Bracket for the brake and end stop of a column-mounted swinging arm.

- Datum: column axis, x toward the brake. The plate lies on the column's cap, 200 mm across.
- In the middle of the cap stands a fixed spindle flange, 138 mm in diameter. It must come off without disturbing this part.
- Available threads, under clearance holes in the cap: M10 on a 176 mm circle, at ±22.5° and ±67.5°.
- The brake caliper, 63.5 mm wide, rests on the plate from x = 147 to 248 mm. It slides on two upright shoulder screws with M12 threads 18 mm long, at x = 231, y = ±18 mm. Drag is 3.5 kN at x = 172 mm.
- The stop block, 76.2 x 31.75 mm, is centred at x = 289 mm. It has two M10 threads in its underside at x = 267 and 311 mm. Blows of 2.6 kN act sideways on it, at x = 270 mm from one side and at x = 308 mm from the other.
- 30 pieces a year, indoors.

The stop's blow works on the longest lever, so it sizes the fixing. About the centre of the four cap screws the outer blow makes 2.6 kN x 0.25 m = 0.65 kN m, which puts at most about 3.0 kN on one M10.

To use all four screws, the plate reaches half round the spindle flange in a 71 mm radius. The 2 mm gap lets the spindle be lifted out with the plate in place.

It is 19.05 mm thick, so the guide screws' 18 mm threads engage over their full length directly in the plate. S355 suits those threads. From 200 mm wide at the cap it tapers to 63.5 mm at x = 330 mm, still wider than the caliper all along its seat.

The stop block is screwed from below, through 11 mm holes where the plate overhangs the column. The outline is plasma-cut, then all holes are drilled, the guide holes tapped, and the plate zinc plated.

The model, in OpenSCAD:

```openscad
// Slew brake plate. It reaches half round the spindle's flange, under four of the cap's screws, and carries the caliper and the stop block.

$fn = 96;

T19 = 19.05;
T32 = 31.75;
M10_CLEARANCE = 11;  // ISO 273 medium
FLANGE_D = 200;
SLEW_FLANGE_D = 138;
CAP_BOLTS = 176;
GUIDE_Y = 18;
GUIDE_X = 59;  // the jaw's guide screws, from the track
TRACK = 172;
SHOCK_R = 289;
STOP_BLOCK_L = 76.2;
STOP_BLOCK_BOLTS = 44;
CORNER_R = 6;
eps = 0.01;

side = [[16, FLANGE_D / 2], [60, FLANGE_D / 2], [SHOCK_R + STOP_BLOCK_L / 2 + 3, T32]];

module face() {
    offset(r = CORNER_R) offset(delta = -CORNER_R)
        difference() {
            polygon(concat(
                [for (p = side) [p[0], -p[1]]],
                [for (i = [len(side) - 1 : -1 : 0]) side[i]]
            ));
            circle(d = SLEW_FLANGE_D + 4, $fn = 240);
        }
}

module hole(d) {
    translate([0, 0, -eps]) cylinder(d = d, h = T19 + 2 * eps);
}

module slew_brake_plate_holes() {
    // cap screws
    for (a = [-67.5 : 45 : 67.5])
        rotate([0, 0, a]) translate([CAP_BOLTS / 2, 0, 0]) hole(M10_CLEARANCE);

    // guide threads, M12
    for (j = [-1, 1])
        translate([TRACK + GUIDE_X, j * GUIDE_Y, 0]) hole(12);

    // stop block screws
    for (i = [-1, 1])
        translate([SHOCK_R + i * STOP_BLOCK_BOLTS / 2, 0, 0]) hole(M10_CLEARANCE);
}

module plate() {
    difference() {
        linear_extrude(height = T19) face();
        slew_brake_plate_holes();
    }
}

plate();
```
